The side of a robot's arm casting has a blind pocket kept for a future cable. Until then it needs a lid that carries a plugged cable gland.

Take the centre of the pocket as datum.

- Pocket: 25 mm wide along the arm, 36 mm high, open on a flat painted face.
- That face is free for 19.5 mm to the rear, 29 mm to the front, 39 mm up and 33 mm down. To the rear the round elbow drum stands 19 mm proud of it, and above it the arm bulges out.
- M4 threads, 9 mm deep: two at 25 mm below the datum, 8.5 mm to either side, and one at 25 mm above it, 0.5 mm to the rear.
- Gland: M16, 4 mm below the datum. Its nut, 19 mm across flats, sits in the pocket.
- No load beyond tightening the gland. Indoor use.
- 800 pieces a year.

The lid carries almost nothing, so a flat piece of 1.9 mm 5052 aluminium is enough. It is laser-cut and tumbled. This alloy stands indoor air bare, so it gets no coating.

At 33 × 62 mm it overlaps the pocket by 4 mm at the sides and 13 mm above and below, where the screws need the room. It stays inside the flat face all round. The corners are rounded to 3 mm.

The gland passes through a 16.4 mm hole. It sits midway across the pocket, so the corners of its nut, about 22 mm across, turn freely in the 25 mm width. The three screw holes are 4.5 mm. With two screws below and one above, the lid fits only one way up, which keeps the gland at its place 4 mm below the datum.

The model, in build123d:

```python
"""Gland plate. The centre of the pocket lies at x = 94.5, y = 83; x points to the front, y down, and z = 0 lies on the arm's face."""

import math
from collections import namedtuple
from build123d import *

X = Vector(1, 0, 0)
Y = Vector(0, 1, 0)
CUT = Mode.SUBTRACT
STOCK = 3
LEAD_IN = 0.5
PITCH = {3: 0.5, 4: 0.7, 5: 0.8, 6: 1, 8: 1.25, 10: 1.5, 16: 2}
CLEAR = {3: 3.4, 4: 4.5, 5: 5.5, 6: 6.6, 8: 9, 10: 11, 16: 17.5}
Holes = namedtuple("Holes", "on points d depth kind through sink point", defaults=("drill", False, None, 0.18))  # point: the drill's cone, in diameters
Seat = namedtuple("Seat", "on steps cored", defaults=(0,))  # steps: (diameter, depth, is a fit)
Facing = namedtuple("Facing", "on d inner boss high", defaults=(0, False, 2 * STOCK + 0.5))  # boss: the inner circle stays as a spigot
Pocket = namedtuple("Pocket", "on length width r depth")
Slots = namedtuple("Slots", "on points d travel depth")  # the cutter travels along x
BackFaces = namedtuple("BackFaces", "on r sweep")  # a disc cutter comes in to r behind a flange, and swings so far each way between its four ribs
DISC_D = 32
DISC_W = 6
Sheet = namedtuple("Sheet", "t outline holes bends windows radius", defaults=((), (), (), None))  # x runs along the middle of the folded sheet


def plane(origin, z, x=None):
    return Plane(origin, x_dir=x or (Y if abs(Vector(z).X) > 0.9 else X), z_dir=z)


def polar(r, angle):
    return r * math.cos(math.radians(angle)), r * math.sin(math.radians(angle))


def oblong(x0, x1, y0, y1, r):
    return [(x0, y0, r), (x1, y0, r), (x1, y1, r), (x0, y1, r)]


def rounded(points):
    """A face through (x, y, corner radius) points."""
    with BuildSketch(mode=Mode.PRIVATE) as sketch:
        area = sum(a[0] * b[1] - b[0] * a[1] for a, b in zip(points, [*points[1:], points[0]]))
        Polygon(*[p[:2] for p in points][::1 if area > 0 else -1], align=None)
        for x, y, r in (p for p in points if len(p) > 2 and p[2]):
            fillet(sketch.vertices().sort_by_distance((x, y, 0))[0], r)
    return sketch.face()


def hull(*circles):
    """The face that a band encloses round (x, y, radius) circles, listed anticlockwise; one of negative radius presses on its back."""
    pairs = list(zip(circles, [*circles[1:], circles[0]]))
    ways = [math.degrees(math.atan2(b[1] - a[1], b[0] - a[0]) - math.acos((a[2] - b[2]) / math.dist(a[:2], b[:2]))) for a, b in pairs]
    rim = lambda c, angle: Vector(c[:2]) + Vector(polar(c[2], angle))
    edges = []
    for k, (a, b) in enumerate(pairs):
        middle = ways[k - 1] + (ways[k] - ways[k - 1]) % math.copysign(360, a[2]) / 2
        edges += [Edge.make_three_point_arc(rim(a, ways[k - 1]), rim(a, middle), rim(a, ways[k])), Edge.make_line(rim(a, ways[k]), rim(b, ways[k]))]
    return Face(Wire(edges))


def spin(outline, on=Plane.XY, mode=Mode.ADD):
    """Revolves a closed (diameter, z[, corner radius]) outline about the plane's z."""
    section = on.location * Plane.XZ.location * rounded([(p[0] / 2, *p[1:]) for p in outline])
    return revolve(section, Axis(on.origin, on.z_dir), mode=mode)


def slab(face, z0, z1, on=Plane.XY, mode=Mode.ADD):
    return extrude(on.offset(z0).location * face, z1 - z0, dir=on.z_dir, mode=mode)


def lead_ins(seat):
    """The steps of a seat as (diameter, top, depth, is a fit, chamfer)."""
    tops, above = [0, *(s[1] for s in seat.steps)], [math.inf, *(s[0] for s in seat.steps)]
    return [(d, top, depth, fit, LEAD_IN if fit and top <= 45 and wider - d >= 5 else 0) for (d, depth, fit), top, wider in zip(seat.steps, tops, above)]


def drilled_depth(holes):
    return holes.depth + (0 if holes.through or holes.kind == "drill" else 3 * PITCH[holes.d] if holes.kind == "tap" else 1)


def drilled_d(holes):
    return round(holes.d - (PITCH[holes.d] if holes.kind == "tap" else 0.2 * (holes.kind == "ream")), 2)


def disc_paths(faces):
    return [Edge.make_three_point_arc(*(polar(faces.r + DISC_D / 2, middle + way * faces.sweep) for way in (-1, 0, 1))) for middle in range(45, 360, 90)]


def machine(*features):
    """Cuts faces, seats, pockets, slots and holes from the part that is being built."""
    for f in features:
        if isinstance(f, Facing):
            inner = f.inner if f.boss else 0
            spin([(inner, 0), (f.d, 0), (f.d, f.high), (inner, f.high)], f.on, CUT)
        elif isinstance(f, Pocket):
            slab(rounded(oblong(-f.length / 2, f.length / 2, -f.width / 2, f.width / 2, f.r)), -f.depth, 0, f.on, CUT)
        elif isinstance(f, Slots):
            for x, y in f.points:
                slab(hull((x - f.travel / 2, y, f.d / 2), (x + f.travel / 2, y, f.d / 2)), -f.depth, 2, f.on, CUT)
        elif isinstance(f, BackFaces):
            for arc in disc_paths(f):
                slab(Face(arc.offset_2d(DISC_D / 2)), 0, DISC_W, f.on, CUT)
        elif isinstance(f, Seat):
            wall = [p for d, top, depth, _, c in lead_ins(f) for p in ([(d + 2 * c, -top), (d, -top - c)] if c else [(d, -top)]) + [(d, -depth)]]
            spin([(0, 0), *wall, (0, wall[-1][1])], f.on, CUT)
        else:
            core, deep = drilled_d(f), drilled_depth(f)
            wall = [(f.sink[0], 1), (f.sink[0], -f.sink[1]), (f.d, -f.sink[1])] if f.sink else [(f.d, 1)]
            wall += [(f.d, -f.depth)] + [(core, -f.depth), (core, -deep)] * (deep > f.depth)
            drill = spin([(0, 1), *wall, (0, -deep - (0 if f.through else f.point * core))], mode=Mode.PRIVATE)
            add([f.on.location * Pos(*p) * drill for p in f.points], mode=CUT)


def bend_radius(sheet):
    return sheet.radius or sheet.t


def bend_k(sheet):
    return 0.43 if bend_radius(sheet) > sheet.t else 0.38


def allowance(sheet):
    """The flat length of a square bend."""
    return math.pi / 2 * (bend_radius(sheet) + bend_k(sheet) * sheet.t)


def unfolded(sheet, x):
    return x - (2 * bend_radius(sheet) + sheet.t - allowance(sheet)) * sum(1 if x > at else 0.5 if x == at else 0 for at, _ in sheet.bends)


def blank(sheet):
    """The flat of a sheet piece, with its holes and windows."""
    flat = lambda points: points if isinstance(points, Face) else rounded([(unfolded(sheet, p[0]), *p[1:]) for p in points])
    holes = [Wire.make_circle(d / 2, Plane((unfolded(sheet, x), y, 0))) for x, y, d in sheet.holes]
    return Face(flat(sheet.outline).outer_wire(), holes + [flat(w).outer_wire() for w in sheet.windows])


def fold(sheet):
    """Adds a sheet piece: its first leg lies on z = 0, and its square bends run along y."""
    flat, place, start, pieces = slab(blank(sheet), 0, sheet.t, mode=Mode.PRIVATE).solid(), Location(), -1000, []
    for at, angle in [*sheet.bends, (2000, 0)]:
        end = unfolded(sheet, at) - allowance(sheet) / 2
        leg = (flat & Solid.make_box(end - start, 2000, 200, Plane((start, -1000, -100)))).solid()
        pieces.append(place * leg)
        if angle:
            centre = Vector(end, 0, sheet.t + bend_radius(sheet) if angle > 0 else -bend_radius(sheet))
            pieces.append(place * Solid.revolve(leg.faces().sort_by(Axis.X)[-1], abs(angle), Axis(centre, (0, -angle, 0))))
            place *= Pos(centre) * Rot(0, -angle, 0) * Pos(-centre) * Pos(-allowance(sheet), 0, 0)
            start = end + allowance(sheet)
    add(pieces[0].fuse(*pieces[1:]) if sheet.bends else pieces[0])


GLAND_PLATE_HOLES, GLAND_AT = Holes(plane((0, 36, 0), Y), [(103, 108), (86, 108), (94, 58)], 4, 9, "tap"), (94.5, 87)
GLAND_PLATE = Sheet(1.9, oblong(78, 111, 52, 114, 3), [*((*p, CLEAR[4]) for p in GLAND_PLATE_HOLES.points), (*GLAND_AT, 16.4)])


def sheet_piece(sheet, *holes):
    with BuildPart() as part:
        fold(sheet)
        machine(*holes)
    return part.part


result = sheet_piece(GLAND_PLATE)
```
